Two of these sleeves go into each robot wrist, so 800 a year. Both surround a 29 mm drive shaft. Take the inner end as zero.

There the sleeve keeps a 62 mm bearing's outer ring in place. It is held in a 62 mm housing bore, in one position only up to 18, in the other over its whole length. Where it stands out, a 62 mm shaft seal runs on it from 21 to 28, and a bearing of 60 bore and 13 width sits on it from 29 to 42. Seal and bearing go on over the outer end, and a shoulder in the tilting housing stops the bearing's outer ring at 29. That bearing steadies the tilting wrist and brings up to 6 kN across the axis. Inside, the drive shaft's second bearing, 47 outside and 12 wide, lies from 30 to 42. One part must serve both positions. There is grease at both ends.

Both positions share the bore and the inner bearing, so one sleeve of 42 mm length does for both and doubles the batch.

I turn it in C45 and grind the seats. Untreated, C45 has only about 200 HB, too soft under a seal's lip: the seal's track must be induction-hardened to at least 45 HRC before grinding. The outside is 62.05 up to 29, a press fit in the housing that also gives the seal its track, then 60.01 for the outer bearing. The step between them is only 1.02 mm high and no shoulder for that bearing, whose rounded corners take up 1 mm or more; the tilting housing's shoulder places it instead. Left square, the step's edge would cut the seal's lip on its way in, so it has a polished 1 mm radius, from 28 to 29, which leaves the seal's track whole. The seal goes on back first, with its main lip towards the outer end, and for that such a radius is enough.

Inside, 42 mm clears the shaft by 6.5 all round and widens at 30 to hold the 47 mm bearing. Under the outer bearing 6.5 mm of wall remains.

In the short housing, 6 kN acts 17.5 mm outside the mouth: 105,000 N mm on 18,470 mm³, about 6 MPa. Strength isn't the limit; the bearing sizes decide the walls.

CAD program (CadQuery, mm):

```python
"""Journal. Its axis is z; the inner end, the brief's zero, is at z = 58 and the outer end at z = 100."""

import cadquery as cq

LEAD_IN = 0.5
PRESS = 0.05  # shaft over bore
K5 = 0.01  # the same for bearing seats, ISO 286 k5
N7 = 0.015
LEG_FLOOR = 102
JOURNAL_Y = 87
STEP_R = 1  # the edge that the seal's lip passes, rounded and polished

INNER_END, OUTER_END = 58, LEG_FLOOR - 2
SEAL_R = (62 + PRESS) / 2
SHAFT_R = (60 + K5) / 2
BORE_R = 42 / 2
SEAT_R = (47 - N7) / 2
SEAT_Z = JOURNAL_Y + 1

# The closed half section (radius, z), with a lead-in on each square outside corner
result = (
    cq.Workplane("XZ")
    .moveTo(BORE_R + LEAD_IN, INNER_END)
    .lineTo(SEAL_R - LEAD_IN, INNER_END)
    .lineTo(SEAL_R, INNER_END + LEAD_IN)
    .lineTo(SEAL_R, JOURNAL_Y - STEP_R)
    .tangentArcPoint((-STEP_R, STEP_R))
    .lineTo(SHAFT_R, JOURNAL_Y)
    .lineTo(SHAFT_R, OUTER_END - LEAD_IN)
    .lineTo(SHAFT_R - LEAD_IN, OUTER_END)
    .lineTo(SEAT_R + LEAD_IN, OUTER_END)
    .lineTo(SEAT_R, OUTER_END - LEAD_IN)
    .lineTo(SEAT_R, SEAT_Z)
    .lineTo(BORE_R + LEAD_IN, SEAT_Z)
    .lineTo(BORE_R, SEAT_Z - LEAD_IN)
    .lineTo(BORE_R, INNER_END + LEAD_IN)
    .close()
    .revolve(360, (0, 0), (0, 1))
)
```
